Datum: X forward from the upper shell's back edge, Y left, Z up from the floor; mm.
- Job: close a toy's body over its leg drive, carry the cell, and steady two pivot posts.
- Lower shell's rim: Z 25. Rear shell and two upper bosses (X 10.7, Y ±12.8, 2 mm screws) land at Z 26.
- Posts: X 27, Y ±23, top at Z 25, 4.9 across, bored for 2 mm tapping screws; 11 N sideways each.
- Leg carriers' hubs turn on the posts: 8 across, top at Z 23.2.
- Upper shell's inner surface, supplied, bounds it from X 2 to 66; behind that, Y ±24 back to X −15.4.
- Leg forks pass notches in the lower shell's walls (Y ±16 to ±17.3): X 27 ±11.2 at Z 7.6, flaring 5° upward. Forks' top there: Z 10.8.
- A water tank comes down from above: X 37.2 forward, Y ±13.7.
- Cell 20 × 32 × 5, long side across, centre X −3.5, on 1 mm tape; leads leave aft at Y −12.5.
- 100,000 a year.

The neighbours leave exactly 1 mm between Z 25 and 26, so this is a thin plate that the shell screws clamp. ABS is stiff enough and moulds flat, parted at the underside.

The outline stays 0.25 mm inside the upper shell. A notch 31 mm wide, open at the front, lets the tank come down.

A plain screw hole would hold the posts only by friction. Caps of 7.6 mm reach 1.6 mm down round them, to 0.2 mm above the hubs, with 0.1 mm of play, so 11 N presses on about 4.9 × 1.3 mm above the lead-in, or 1.7 MPa.

Two skirts, 1.2 mm thick, fill the notches down to Z 11.4. That leaves 0.6 mm over the forks and 0.2 mm at the sides, and keeps wires away from the legs.

The cell lies in a tray 20.8 by 32.8 mm inside, with walls 5 mm high and a gap at the back for its leads.

The model, in build123d:

```python
"""Deck."""

import math
from bisect import bisect
from functools import cache
from itertools import accumulate
from build123d import *

SKIN = 1.2
DRAFT, SKIN_DRAFT, SHUT_DRAFT = 0.6, 2, 5  # on bosses and ribs, on the skin, where steel shuts on steel
CLEAR = 2.3
PLAY = 0.2
CARAPACE_RIM = 17
CARAPACE = ((-2, 26.5, 51.5, 2.25), (12, 29.5, 51.5, 2.15), (25, 31.5, 50.5, 2.05), (31, 31.5, 48.5, 2.1), (37, 31, 46, 2.2), (50, 29, 43.5, 2.25),
            (60, 25.5, 41, 2.35), (66, 22, 38, 2.55), (72, 18.5, 35, 2.8), (80, 13.5, 34.6, 2.8), (90, 9.5, 34.4, 3))
CARAPACE_BACK, BACK_LEAN = 1, 8  # the open back edge at the rim, and its lean
REAR_SCREWS = (10.7, 12.8)
ABDOMEN_RIM = 26
SPONSON_HALF = 11
SPONSON_TOP = 7.6
DECK_X, DECK_T, DECK_GAP, DECK_HALF = (-15.2, 65.5), 1, 0.25, 23.2  # its half width under the abdomen
DECK_Z, DECK_NOTCH = ABDOMEN_RIM - DECK_T, (36.2, 15.5)  # x and half width of the notch for the tank
SKIRT_Y, SKIRT_FOOT, TRAY_H, TRAY_PLAY = (16, 17.2), 11.4, 5, 0.4
PIVOT_CAP, PIVOT_CAP_L = 7.6, 1.6
AXLE_X = 27
LEAD_IN = 0.3
ECCENTRIC_Y = 13
FORK_ARM = 10
PIVOT_Y = ECCENTRIC_Y + FORK_ARM
PIVOT_D = 5.2
CARRIER_FOOT = 8.2
CELL = (20, 32, 5)
CELL_X = -3.5
CELL_LEADS = -12.5


def both(*places):
    """Each (x, y, ...) and its twin on the other side."""
    return [(x, side * y, *rest) for x, y, *rest in places for side in (1, -1)]


def even(rows, step, measured=1):
    """Rows at even steps of their first sizes, on curves that pass through the given ones and never overshoot."""
    steps = [math.dist(a[:measured], b[:measured]) for a, b in zip(rows, rows[1:])]
    rates = [[(v - u) / h for u, v in zip(a, b)] for a, b, h in zip(rows, rows[1:], steps)]
    slopes = [rates[0], *([2 * p * q / (p + q) if p * q > 0 else 0 for p, q in zip(a, b)] for a, b in zip(rates, rates[1:])), rates[-1]]
    run, count, out = [0, *accumulate(steps)], round(sum(steps) / step), []
    for i in range(count + 1):
        k = min(bisect(run, run[-1] * i / count), len(steps)) - 1
        t, h = (run[-1] * i / count - run[k]) / steps[k], steps[k]
        out.append([(1 + 2 * t) * (1 - t) ** 2 * a + t * (1 - t) ** 2 * h * p + t * t * (3 - 2 * t) * b + t * t * (t - 1) * h * q
                    for a, b, p, q in zip(rows[k], rows[k + 1], slopes[k], slopes[k + 1])])
    return out


def arch(x, half, rim, crown, n, y=0.0):
    """A half section across X, from the rim's level to the crown's. n: 2 an ellipse, 4 nearly square. It leans in from the rim for draft."""
    rise = crown - rim
    lean = min(math.tan(math.radians(SKIN_DRAFT)) * abs(rise), half / 2)
    turns = [k * math.pi / 200 for k in range(201)]
    heights = [abs(math.sin(t)) ** (2 / n) if 0 < k < 200 else 0 for k, t in enumerate(turns)]
    fine = [Vector(x, y + (half - lean * h) * math.copysign(abs(math.cos(t)) ** (2 / n), math.cos(t)), rim + rise * h) for t, h in zip(turns, heights)]
    run = [0, *accumulate((b - a).length for a, b in zip(fine, fine[1:]))]
    spots = [(bisect(run, run[-1] * k / 10) - 1, run[-1] * k / 10) for k in range(1, 10)]
    points = [fine[0], *(fine[i] + (fine[i + 1] - fine[i]) * ((s - run[i]) / (run[i + 1] - run[i])) for i, s in spots), fine[-1]]
    ways = [Vector(0, -lean, way * rise).normalized() * (run[-1] / 10) for way in (1, -1)]
    return Wire([Edge.make_spline(points, ways, parameters=list(range(11)), scale=False), Edge.make_line(fine[-1], fine[0])])


@cache
def hull(rows, rim, wall=0.0, step=3.0):
    """A smooth half body along X through rows (x, half width, crown, n), a little past its rim. With wall: the room inside it."""
    rows, way = even(rows, step, 3), math.copysign(1, rows[0][2] - rim)
    sections = []
    for k, (x, half, crown, n) in enumerate(rows):
        a, b = rows[max(k - 2, 0)], rows[min(k + 2, len(rows) - 1)]
        across, up = (wall * min(math.hypot(1, (b[i] - a[i]) / (b[0] - a[0])), 1.5) for i in (1, 2))
        sections.append(arch(x, half - across, rim - way * (0.3 + wall / 3), crown - way * up, n))
    return Solid.make_loft(sections)


def cone(start, end, d0, d1):
    """A round piece from one point to another, d0 across at the first and d1 at the second."""
    way = Vector(end) - Vector(start)
    plane = Plane(start, z_dir=way)
    return Solid.make_cylinder(d0 / 2, way.length, plane) if d0 == d1 else Solid.make_cone(d0 / 2, d1 / 2, way.length, plane)


def post(x, y, z0, z1, d, draft=None):
    """An upright pin or hole, d across at z0, that narrows toward z1 by the draft (negative: it widens)."""
    return cone((x, y, z0), (x, y, z1), d, d - 2 * abs(z1 - z0) * math.tan(math.radians(DRAFT if draft is None else draft)))


def block(x0, x1, y0, y1, z0, z1, draft=None, r=0.0):
    """A rectangular pad or pocket, of these sizes at z0, that narrows toward z1 by the draft; r rounds its corners."""
    less = abs(z1 - z0) * math.tan(math.radians(DRAFT if draft is None else draft))
    wires = [Wire.make_polygon([(x0 + e, y0 + e, z), (x1 - e, y0 + e, z), (x1 - e, y1 - e, z), (x0 + e, y1 - e, z)]) for z, e in ((z0, 0), (z1, less))]
    if r:
        wires = [Face(w).fillet_2d(r - e, w.vertices()).outer_wire() for w, e in zip(wires, (0, less))]
    return Solid.make_loft(wires, ruled=True)


def carapace_hull(wall=0.0):
    return hull(CARAPACE, CARAPACE_RIM, wall)


def fork_notch(side, less=0.0):
    """Where a leg carrier's fork passes the belly's wall."""
    half = SPONSON_HALF + 0.2 - less
    return block(AXLE_X - half, AXLE_X + half, side * 37 - 24, side * 37 + 24, SPONSON_TOP, ABDOMEN_RIM + 1, -SHUT_DRAFT)


def cell_tray(more, z0, z1, draft):
    x, y = (size / 2 + TRAY_PLAY + more for size in CELL[:2])
    return block(CELL_X - x, CELL_X + x, -y, y, z0, z1, draft, 1 + more)


@cache
def make_deck():
    """Lies on the belly's rim and reaches out to the carapace. Its caps take the tops of the leg pivots, and its skirts fill the notches over the forks."""
    (back, front), (notch, half), top = DECK_X, DECK_NOTCH, ABDOMEN_RIM
    edge = CARAPACE_BACK + (top - CARAPACE_RIM) * math.tan(math.radians(BACK_LEAN))
    pivot_top = PIVOT_D - 2 * (DECK_Z - PIVOT_CAP_L - CARRIER_FOOT) * math.tan(math.radians(DRAFT))
    with BuildPart() as deck:
        add(block(edge, front, -40, 40, DECK_Z, top, 0) & carapace_hull(SKIN + DECK_GAP))
        add(block(back, edge + 1, -DECK_HALF, DECK_HALF, DECK_Z, top, 0))
        add(block(notch, front + 9, -half, half, DECK_Z - 1, top + 1, 0, 2), mode=Mode.SUBTRACT)
        for side in (1, -1):
            y0, y1 = sorted(side * y for y in SKIRT_Y)
            add(block(0, front, y0, y1, DECK_Z, SKIRT_FOOT) & fork_notch(side, PLAY))
        add([post(x, y, DECK_Z, DECK_Z - PIVOT_CAP_L, PIVOT_CAP) for x, y in both((AXLE_X, PIVOT_Y))])
        for x, y in both((AXLE_X, PIVOT_Y)):
            add([post(x, y, DECK_Z - PIVOT_CAP_L, DECK_Z, pivot_top + 0.1), Pos(x, y) * lead_in(pivot_top + 0.1, DECK_Z - PIVOT_CAP_L, 1)], mode=Mode.SUBTRACT)
        add(cell_tray(DECK_T + 0.1, top, top + TRAY_H, DRAFT))
        add(cell_tray(0, top, top + TRAY_H + 1, -DRAFT), mode=Mode.SUBTRACT)
        add(block(back - 1, CELL_X, CELL_LEADS - 2, CELL_LEADS + 2, top + 1.5, top + TRAY_H + 1, -SHUT_DRAFT), mode=Mode.SUBTRACT)  # the cell's leads
        add([post(x, y, DECK_Z - 1, top + 1, CLEAR, 0) for x, y in both((AXLE_X, PIVOT_Y), REAR_SCREWS)], mode=Mode.SUBTRACT)
    return deck.part


def lead_in(d, z, way):
    """The chamfer at the mouth of a bore that goes up (1) or down (-1) from z."""
    return cone((0, 0, z - way * 0.1), (0, 0, z + way * (LEAD_IN + 0.1)), d + 2 * LEAD_IN + 0.2, d - 0.2)


result = make_deck()
```
